- Seat for a drone's battery pack, outside the landing legs. Crews swap the pack by hand on site.
- Datum: midway along a row of four M4 fixing points on a flat panel, at 35.5 and 64.5 mm to either side. The panel leans 8°, its top toward the drone.
- The pack is 216 mm long, 78 mm deep and 94 mm high, and weighs 2.7 kg. Its underside belongs 50 mm below the datum.
- Rubber pads 5 mm thick lie between pack and seat at the back.
- A 20 mm strap goes round pack and seat, 50 mm from the middle: on the left in one drone side, on the right in the other.
- Leads leave the pack's end about 56 mm above its underside.
- Load: 3 g on landing, 79 N.
- Rain and wash water must run out. 300 a year.

The seat must stop the pack on four sides yet let it lift out. At 300 a year that is a bent sheet: 1.5 mm 5052, laser-cut, with end tabs, lip and back folded up.

- The back is 70 mm high and takes the four screws.
- Front lip and end tabs are only 17 mm high. The pack is freed by a short lift, and its leads pass above the tabs.
- There is 0.8 mm of play at each end, and 0.8 mm in depth beyond pack and pads.
- The floor is square to the leaning panel, so it rises outward and the pack settles against the back.
- A window 22 mm wide goes through the rear bend at both strap positions, so one part serves both sides.
- Twelve slots in the floor let water out. What runs on to the rear bend, the lowest line, leaves by the windows and the open rear corners.

On landing the rear bend takes 79 × 45.5 = 3,600 N mm. Less the windows it is 171 mm long, which gives 56 MPa against a yield of about 190.

Hands set the pack down just where back, lip and tabs have their free corners. Left square in 1.5 mm sheet, these would cut a hand, so all eight are rounded to 3 mm. The strap turns over a cut edge of its window, and a raw one would fray it. So the flat blank is brushed on both faces before it is folded, which breaks all cut edges by 0.3 mm.

The model, in build123d:

```python
"""Battery tray. X runs along the panel, Z up it and -Y outward.

The origin is on the panel's face, level with the floor's underside: 51.5 mm below the brief's datum.
"""

from build123d import *

CLEAR = {3: 3.4, 4: 4.5}  # clearance holes
LEG_X = 50
CLAMP_SCREW_X = 14.5
CLAMP_V = 250
PACK = (216, 78, 94)
PACK_V = 200
TRAY_T, TRAY_R, TRAY_BACK, TRAY_LIP, TRAY_TAB, TRAY_PLAY = 1.5, 1.5, 70, 17, 40, 0.8
TRAY_CORNER = 3  # free corners; all cut edges are also broken by 0.3, on the flat blank
TRAY_SLOT, TRAY_SLOT_XS, TRAY_SLOT_YS = (26, 8), (-82, -17, 17, 82), (-26, -46, -66)
PAD = (28, 48, 5)
STRAP_W = 20
STRAP_X = LEG_X
CUT = Mode.SUBTRACT


def facing(point, way):
    """A place at the point, with its Z along the way."""
    return Plane(point, z_dir=way).location


def bent(plane, points, thickness, radius):
    """The section of a bent sheet, from the corners of its middle line."""
    with BuildSketch(plane) as section:
        with BuildLine():
            FilletPolyline(*points, radius=radius + thickness / 2)
        trace(line_width=thickness)
    return section.sketch


TRAY_BOLT_XS = [i * LEG_X + k * CLAMP_SCREW_X for i in (-1, 1) for k in (-1, 1)]
TRAY_DEEP = 2 * TRAY_T + PAD[2] + PACK[1] + TRAY_PLAY  # over both bends
TRAY_HALF = PACK[0] / 2 + TRAY_PLAY - TRAY_R  # where the bends of the end tabs begin
TRAY_WINDOW = (STRAP_W + 2, 8)

t, wide, reach = TRAY_T, *TRAY_WINDOW
x = TRAY_HALF + TRAY_R + t / 2
with BuildPart() as tray:
    extrude(bent(Plane.YZ, [(-t / 2, TRAY_BACK), (-t / 2, t / 2), (t / 2 - TRAY_DEEP, t / 2), (t / 2 - TRAY_DEEP, TRAY_LIP)], t, TRAY_R), amount=TRAY_HALF, both=True)
    extrude(bent(Plane.XZ.offset(TRAY_DEEP / 2), [(-x, TRAY_LIP), (-x, t / 2), (x, t / 2), (x, TRAY_LIP)], t, TRAY_R), amount=TRAY_TAB / 2, both=True)
    with BuildSketch():
        with Locations(*[(x, y) for x in TRAY_SLOT_XS for y in TRAY_SLOT_YS]):
            SlotOverall(*TRAY_SLOT)
    extrude(amount=t, mode=CUT)
    with Locations((-STRAP_X, 0, 0), (STRAP_X, 0, 0)):
        Box(wide, 2 * reach, 2 * reach, mode=CUT)  # the strap passes through the bend
    fillet([e for e in tray.edges() if abs(e.length - t) < 0.01 and e.center().Z > TRAY_LIP - 0.01], TRAY_CORNER)  # back, lip and tabs, where hands reach in
    with Locations(*[facing((x, 0, CLAMP_V - PACK_V + t), (0, 1, 0)) for x in TRAY_BOLT_XS]):
        Cylinder(CLEAR[4] / 2, 2 * t, mode=CUT)

result = tray.part
```
